Needed: a small stand that holds a slotted photo sensor beside the rail of a linear track. Each track has three, so 450 a year.

Take the beam's nominal position as y 0 and the bed's top as z 0, in mm.
- The sensor's base must be at z 12. It is 13.6 wide and runs from y −19, where its cable leaves, to 3.5. Its two M3 screws are 7 apart across, at y −8.
- The bed has M3 threads on the sensor's centreline at y 12 and 23.
- The switching point must be adjustable by 2 either way along y.
- Guide blocks pass 9 from the centreline on one side; cables lie 9 away on the other.
- The load is only the sensor and a light pull on its cable.

Adjustment has to be possible with the sensor fitted, so the bed screws go in front of it, in a low foot. The foot is 4 mm thick and runs out to y 30. Its two slots are 3.4 wide and 7.4 long, which gives 2 mm either way.

The raised block under the sensor ends at y 5. With the stand moved to its limit, an M3 head still clears that step by about 2 mm. At the back the block stops flush with the sensor's tail.

The width is 14 mm: just over the sensor's 13.6, and 2 mm clear of the passing blocks. The sensor's threads are 7 mm deep, in 12 of height.

It is milled from 6061 with top, step, slots and threads in one set-up and only the underside left for a second. Then it is tumbled and anodised.

The model, in CadQuery:

```python
"""Sensor stand. Slots in its foot set the switching point, 2 either way."""

import cadquery as cq

PITCH = {2.5: 0.45, 3: 0.5, 4: 0.7, 5: 0.8, 6: 1, 8: 1.25}
CLEARANCE = {2.5: 2.9, 3: 3.4, 4: 4.5, 5: 5.5, 6: 6.6, 8: 9, 10: 11}
RUN_OUT = 3  # pitches of drilled hole beyond a blind thread


def row(count, pitch):
    return [(k - (count - 1) / 2) * pitch for k in range(count)]


def grid(us, vs):
    return [(u, v) for u in us for v in vs]


SENSOR_TAIL = 19
SENSOR_PATTERN = grid(row(2, 7), [-8])
SENSOR_SCREW, SENSOR_THREAD = 3, 7
STAND_W, STAND_H, STAND_STEP_Y, STAND_TOE_Y, STAND_FOOT_H = 14, 12, 5, 30, 4
STAND_SLOT_L, STAND_SCREW_Y = 7.4, (12, 23)
STAND_SCREW = 3
STAND_SECTION = [(-SENSOR_TAIL, 0), (STAND_TOE_Y, 0), (STAND_TOE_Y, STAND_FOOT_H), (STAND_STEP_Y, STAND_FOOT_H), (STAND_STEP_Y, STAND_H), (-SENSOR_TAIL, STAND_H)]


def pilot(d, depth):
    """Diameter and depth of the hole drilled ahead of a tap."""
    return round(d - PITCH[d], 2), depth + RUN_OUT * PITCH[d]


result = (
    cq.Workplane("YZ")
    .polyline(STAND_SECTION)
    .close()
    .extrude(STAND_W / 2, both=True)
    .faces(">Z")
    .workplane(origin=(0, 0, STAND_H))
    .pushPoints(grid([0], STAND_SCREW_Y))
    .slot2D(STAND_SLOT_L, CLEARANCE[STAND_SCREW], 90)
    .cutThruAll()
    .pushPoints(SENSOR_PATTERN)
    .hole(SENSOR_SCREW, SENSOR_THREAD)
    .pushPoints(SENSOR_PATTERN)
    .hole(*pilot(SENSOR_SCREW, SENSOR_THREAD))
)
```
